A low-friction runner under a 55 kg vehicle battery that is drawn out by hand for service.

- Lies loose on a steel tray, 926 mm long and 2 mm thick.
- Two fixed steel seats, 20 mm across and 890 mm apart, pass up through tray and runner. Their tops are 5 mm above the tray's underside. The battery is bolted down on these tops and must slide over them freely.
- The tray has openings that end 25 mm to one side of the seats' centre line; its guide wall stands 45 mm to the other.
- The battery is drawn out at one end. At the other the tray bends up into an end wall, from 18 mm beyond the seat's centre and across half the runner's width.
- When the battery hangs out, one runner's end bears about 340 N.
- 10 °C below zero to 45 °C, laid at 20 °C; damp and dusty.
- 600 a year, replaceable without tools.

The runner's top has to be level with the seats: higher, and the bolts would squeeze plastic; lower, and the battery would scrape on steel. That fixes it at 5 - 2 = 3 mm. Acetal slides on painted steel without grease and takes up little water.

It is 924 x 36 mm, so it stays on solid sheet, 7 mm short of the tray's openings. The seats hold it in place and it needs no glue or screws.

Acetal grows about 0.1 mm per metre and degree more than steel. Over 890 mm and 30 K that is 2.7 mm. So only one seat has a round hole, 20.4 mm; the other has a slot 26 mm long, which gives 3 mm each way. Two tight holes would make the strip bow up under the battery.

The round hole belongs at the tray's end wall. There the strip ends 1 mm short of the bend, and it grows toward the open end. Laid the other way round, it would creep about 1.3 mm onto the bend at 45 °C.

It is laser cut from sheet, with 6 mm corners.

The model, in build123d:

```python
"""Glide strip. z = 0 is its underside, 2 above the tray's; y = 0 is the seats' centre line; the tray's end wall is at +x."""

import math
from typing import NamedTuple
from build123d import *

MID_Y = 522  # the middle between the battery's two runners, as measured in the vehicle
TUBE = 40
RAIL_X = 445
INSERT_D = 20
INSERT_PROUD = 5
BATTERY_BOLT_Y = (MID_Y - 100, MID_Y + 100)
BEND_R = 4
BATTERY = (820, 284, 176)
CUT = Mode.SUBTRACT
SIDES = (1, -1)
UP = (0, 0, 1)
LEFT = (1, 0, 0)
RIGHT = (-1, 0, 0)


def facing(point, way, x_dir=None):
    """The place at point whose z looks along way."""
    return Location(Plane(tuple(point), x_dir=x_dir, z_dir=tuple(way)))


def way_of(place, local=UP):
    """Where a direction of a placed piece points."""
    return tuple(round(v, 6) for v in (place * Pos(local)).position - place.position)


def point_of(place, local=(0, 0, 0)):
    return tuple(round(v, 3) for v in (place * Pos(tuple(local))).position)


def rod(d, start, end, place=Location()):
    """A cylinder along the z of place."""
    return place * Solid.make_cylinder(d / 2, end - start, Plane((0, 0, start)))


def outline(points):
    """A face through (x, y) or (x, y, corner radius)."""
    with BuildSketch(mode=Mode.PRIVATE) as sketch:
        ring = [p[:2] for p in points]
        clockwise = sum((b[0] - a[0]) * (b[1] + a[1]) for a, b in zip(ring, ring[1:] + ring[:1])) > 0
        Polygon(*(ring[::-1] if clockwise else ring), align=None)
        for x, y, radius in (p for p in points if len(p) > 2 and p[2]):
            fillet(sketch.vertices().sort_by_distance((x, y, 0))[0], radius)
    return sketch.sketch


def rounded(width, height, radius):
    return outline([(x, y, radius) for x, y in ((-width / 2, -height / 2), (width / 2, -height / 2), (width / 2, height / 2), (-width / 2, height / 2))])


def stadium(width, height):
    with BuildSketch(mode=Mode.PRIVATE) as sketch:
        SlotOverall(max(width, height), min(width, height), rotation=0 if width > height else 90)
    return sketch.sketch


def turned(profile):
    """A round piece about z from its half section, (radius, z) or (radius, z, corner radius)."""
    with BuildPart(mode=Mode.PRIVATE) as part:
        revolve(Plane.XZ * outline(profile), Axis.Z)
    return part.part


PITCH = {3: 0.5, 4: 0.7, 5: 0.8, 6: 1, 8: 1.25, 10: 1.5, 12: 1.75}


def cut_holes(holes):
    for hole in holes:
        r, core = hole.d / 2, (hole.d - PITCH[hole.d]) / 2 if hole.tapped else hole.d / 2
        floor = hole.depth + (3 * PITCH[hole.d] if hole.tapped else 0)
        point = [(r, -hole.depth), (core, -hole.depth), (core, -floor)] if hole.tapped else [(r, -floor)]
        add(rod(hole.d, -hole.depth - 0.5, 1, hole.place) if hole.through else hole.place * turned([(0, 1), (r, 1), *point, (0, -floor - 0.6 * core)]), mode=CUT)


class Flange(NamedTuple):
    """Bent up (or down, if negative) from the edge a to b, which has the base on its left. Its face counts x from the edge's middle toward a, y from the bend's end."""
    a: tuple
    b: tuple
    angle: float
    face: Sketch


class Sheet(NamedTuple):
    face: Sketch
    t: float
    flanges: list = ()
    r: float = BEND_R
    holes: list = ()  # drilled after cutting


def edge_place(flange):
    a, b = Vector(flange.a), Vector(flange.b)
    return facing((a + b) / 2, UP, tuple(a - b))


def flange_place(spec, flange):
    axis_z = spec.t + spec.r if flange.angle > 0 else -spec.r
    return edge_place(flange) * Pos(0, 0, axis_z) * Rot(flange.angle, 0, 0) * Pos(0, 0, -axis_z)


def pierced(face, *holes):
    """A face less its holes: (diameter or cut-out, [centres]) each."""
    with BuildSketch(mode=Mode.PRIVATE) as sketch:
        add(face)
        for shape, centres in holes:
            with Locations(*centres):
                add(shape, mode=CUT) if isinstance(shape, Sketch) else Circle(shape / 2, mode=CUT)
    return sketch.sketch


def tab(width, length, radius=3):
    return outline([(-width / 2, 0), (width / 2, 0), (width / 2, length, radius), (-width / 2, length, radius)])


END_L = 2 * RAIL_X + TUBE
GUIDE_HALF, GUIDE_END, END_STOP_HALF = BATTERY[1] / 2 + 1, END_L / 2 - 2, 100  # the tray's end wall, at +x, stops the battery where its bolt slots lie over the seats
BATTERY_BOLTS = [(s * RAIL_X, y - MID_Y) for s in SIDES for y in BATTERY_BOLT_Y]
BATTERY_TRAY = Sheet(pierced(outline([(-GUIDE_END, -GUIDE_HALF), (GUIDE_END, -GUIDE_HALF), (GUIDE_END, GUIDE_HALF), (-GUIDE_END, GUIDE_HALF)]), (INSERT_D + 1, BATTERY_BOLTS), (rounded(200, 150, 30), [(x, 0) for x in (-310, 0, 310)])), 2,
                     [*(Flange((s * GUIDE_END, s * GUIDE_HALF), (-s * GUIDE_END, s * GUIDE_HALF), 90, tab(2 * GUIDE_END, 20, 8)) for s in SIDES),
                      Flange((GUIDE_END, -END_STOP_HALF), (GUIDE_END, END_STOP_HALF), 90, tab(2 * END_STOP_HALF, 14, 5))], 2)
GLIDE_STRIP = Sheet(pierced(rounded(2 * GUIDE_END - 2, 36, 6), (INSERT_D + 0.4, [(RAIL_X, 0)]), (stadium(INSERT_D + 6, INSERT_D + 0.4), [(-RAIL_X, 0)])), INSERT_PROUD - BATTERY_TRAY.t)
spec = GLIDE_STRIP

with BuildPart() as part:
    extrude(spec.face, spec.t, dir=UP)
    for flange in spec.flanges:
        edge, bent, width = edge_place(flange), flange_place(spec, flange), math.dist(flange.a, flange.b)
        axis = Axis(point_of(edge, (0, 0, spec.t + spec.r if flange.angle > 0 else -spec.r)), way_of(edge, LEFT if flange.angle > 0 else RIGHT))
        revolve(edge * (Plane.XZ * outline([(-width / 2, 0), (width / 2, 0), (width / 2, spec.t), (-width / 2, spec.t)])), axis, abs(flange.angle))
        add(bent * Solid.extrude(flange.face.face(), (0, 0, spec.t)))
    cut_holes(spec.holes)

result = part.part
```
